On a robot's wrist the hose holder swings freely round the tool axis, and this piece, fixed under the wrist head, has to end that swing at 135° to either side of the top. Measured forward from the wrist centre, the head has a flat pad 43 mm below the axis, 26 mm wide and from 81 to 111 mm; ahead of it a flange of 82 mm diameter must be cleared, the holder's bracket is 44 mm wide, begins 37 mm from the axis and turns in the plane from 156 to 162 mm, and a turning ring, which nothing may rub, starts at 162 mm. The hose pulls with up to 220 N at 153 mm from the axis, mostly lengthwise, so half of it is taken as the sideways share; 1,000 a year.

A flat bar can do this: it is screwed to the pad and reaches forward into the bracket's path. It runs from 82 to 160 mm, so it laps the bracket by about 4 mm and stays 2 mm short of the ring. Lying on the pad, it passes 2 mm under the flange.

Its width sets the angle. At 24 mm, its upper edges meet the sides of the 44 mm bracket at 135°.

The sideways pull gives 110 × 0.153 = 17 N m, or about 430 N at the contact, which is about 305 N sideways and as much downward. In a bar 6 mm thick the worst place is the front pair of screw holes, 54 mm back, with about 225 MPa. That calls for S355. If the whole pull ever acted sideways, the bar would start to yield there, so this has to be tested.

It is laser-cut from plate, with four holes for M4 screws.

The part in FreeCAD (millimetres):

```python
"""Swivel stop. The origin is on the pad's face, 96 mm ahead of the wrist centre; y points back toward that, and z down."""

import FreeCAD as App
import Part
from FreeCAD import Vector


def corners(x, y, z=0):
    return [Vector(i * x, j * y, z) for i in (-1, 1) for j in (-1, 1)]


CLEARANCE = {3: 3.4, 4: 4.5, 5: 5.5, 6: 6.6, 8: 9, 10: 11, 12: 13.5, 16: 17.5}

SWIVEL_STOP_SPAN = (-64, 14)
SWIVEL_STOP_SIZE = (24, 6)
SWIVEL_STOP_BOLTS = corners(6, 8, -1)

(front, back), (wide, thick) = SWIVEL_STOP_SPAN, SWIVEL_STOP_SIZE

plate = Part.makeBox(wide, back - front, thick, Vector(-wide / 2, front, 0))
plate = plate.makeFillet(2, [e for e in plate.Edges if abs(e.Length - thick) < 1e-6])

# Clearance holes
holes = [Part.makeCylinder(CLEARANCE[4] / 2, thick + 2, p) for p in SWIVEL_STOP_BOLTS]

result = plate.cut(holes)
Part.show(result)
```
